Fitters change an industrial robot's battery pack through a 64 × 54 mm window in a 4 mm plate at the rear of its foot; this part closes the window and carries the pack. Measured from the window's centre, the plate has four M4 threads at ±40 mm across and ±35 mm up, and the pack, 56 × 46 × 36 mm deep and 110 g, has two M4 threads at ±18 mm across and must hang behind the part and come out with it. Other fittings leave 55 mm each way from the centre; it meets dust and coolant mist, but the plate has no gasket and is excepted from the arm's IP54, so the hatch needn't seal. 1000 are needed a year.

The pack has to come out in one move, so its two screws pass through the hatch from outside and the pack hangs on the back. That needs no bends: a flat plate, laser-cut from 2 mm DC01 and painted all over against the mist.

At 94 × 84 mm it overlaps the window by 15 mm on every side and stays within the 55 mm allowed. The four outer holes lie 7 mm from the edges. All six holes are 4.5 mm, which gives the M4 screws half a millimetre to find their threads. With only 110 g to carry, 2 mm is ample, and it leaves short screws the full 4 mm of the plate's thread. The corners are rounded to 4 mm for the hand that pulls it out. It has no gasket, so it keeps off splashes but doesn't seal.

CAD program (CadQuery, mm):

```python
"""Battery hatch."""

import cadquery as cq

CLEAR = {3: 3.4, 4: 4.5, 5: 5.5, 6: 6.6, 8: 9, 10: 11, 12: 13.5, 16: 17.5, 20: 22}


def corners_of(x, y, cx=0, cy=0):
    return tuple((cx + a * x / 2, cy + b * y / 2) for a in (-1, 1) for b in (-1, 1))


HATCH_SPOTS = corners_of(80, 70)
BATTERY_SPOTS = ((-18, 0), (18, 0))

holes = cq.Workplane("XY").pushPoints(HATCH_SPOTS + BATTERY_SPOTS).circle(CLEAR[4] / 2).extrude(2)

result = (
    cq.Workplane("XY")
    .rect(94, 84)
    .extrude(2)
    .edges("|Z")
    .fillet(4)
    .cut(holes)
)
```
